Job: the plate on top of a gripper's removable head. It takes the heads of the screws that hold the head together, and it carries four guard pins that keep slack air tubes away from the middle.

Take the hub's seat as datum, on the axis. The hub is 31 mm across. Its pilot, 13.9 mm in diameter with a 0.4 mm fillet at its foot, rises 4.5 mm. M3 countersunk screws go down through plate and hub at (±8.5, ±8.5). The guard pins are M2.5 x 14 screws at (±21, ±24.5), put in from below, with their tips no higher than the plate.

A fixed housing, 55 x 59 mm, begins 5.5 mm above the datum. The head can rise 0.2 mm and must never touch it. The hanging load is under 3 N. The plate is washed with the head. Quantity: ten a year.

The space overhead decides the thickness. At 4.5 mm the plate is level with the hub's pilot and keeps 0.8 mm from the housing with the head fully raised. It also gives the M2.5 guard screws ten turns of thread.

The load is tiny, so aluminium 6061-T6 is ample and keeps the weighed mass low. The outline is 52 x 56 mm. That leaves 5 and 3.5 mm beyond the guard screws' centres and stays inside the housing's outline.

A 14 mm hole fits over the pilot, and a 0.5 mm chamfer on its lower edge clears the pilot's fillet, so the plate sits flat. The M3 holes are countersunk to 6.8 mm from above, because a raised head would use up the gap.

Holes, countersinks and threads are all milled from the top face. The outer edges are chamfered by 0.5 mm for washing, and the plate is clear anodised.

The part in OpenSCAD (millimetres):

```openscad
// Tool plate.

$fn = 96;

M25 = 2.5;
M3_CLEAR = 3.4;
M3_SINK = 6.8;
EDGE = 0.5;  // chamfer on the outer edges, and on the pilot hole's lower edge, where it must clear the pilot's fillet
POST_PITCH = 17;
PLATE_X = 52;
PLATE_Y = 56;
PLATE_T = 4.5;
PLATE_R = 3;
GUARD_X = 21;
GUARD_Y = 24.5;
BOSS_D = 14;
eps = 0.01;

function four(x, y) = [[x, -y], [x, y], [-x, y], [-x, -y]];

POSTS = four(POST_PITCH / 2, POST_PITCH / 2);
GUARDS = four(GUARD_X, GUARD_Y);

module at(points, z = 0) {
    for (p = points)
        translate([p[0], p[1], z])
            children();
}

// A round post with both rims chamfered.
module chamfered_cylinder(r, h, c) {
    cylinder(r1 = r - c, r2 = r, h = c);
    translate([0, 0, c])
        cylinder(r = r, h = h - 2 * c);
    translate([0, 0, h - c])
        cylinder(r1 = r, r2 = r - c, h = c);
}

module blank() {
    hull()
        at(four(PLATE_X / 2 - PLATE_R, PLATE_Y / 2 - PLATE_R))
            chamfered_cylinder(PLATE_R, PLATE_T, EDGE);
}

module hole(d) {
    translate([0, 0, -eps])
        cylinder(d = d, h = PLATE_T + 2 * eps);
}

// A 90 degree countersink, its mouth at z = 0.
module sink(d, sink_d) {
    depth = (sink_d - d) / 2;
    translate([0, 0, -depth])
        cylinder(r1 = d / 2, r2 = sink_d / 2 + eps, h = depth + eps);
}

difference() {
    blank();

    // for the hub's pilot
    hole(BOSS_D);
    translate([0, 0, -eps])
        cylinder(r1 = BOSS_D / 2 + EDGE + eps, r2 = BOSS_D / 2, h = EDGE + eps);

    at(POSTS)
        hole(M3_CLEAR);
    at(POSTS, PLATE_T)
        sink(M3_CLEAR, M3_SINK);

    at(GUARDS)
        hole(M25);
}
```
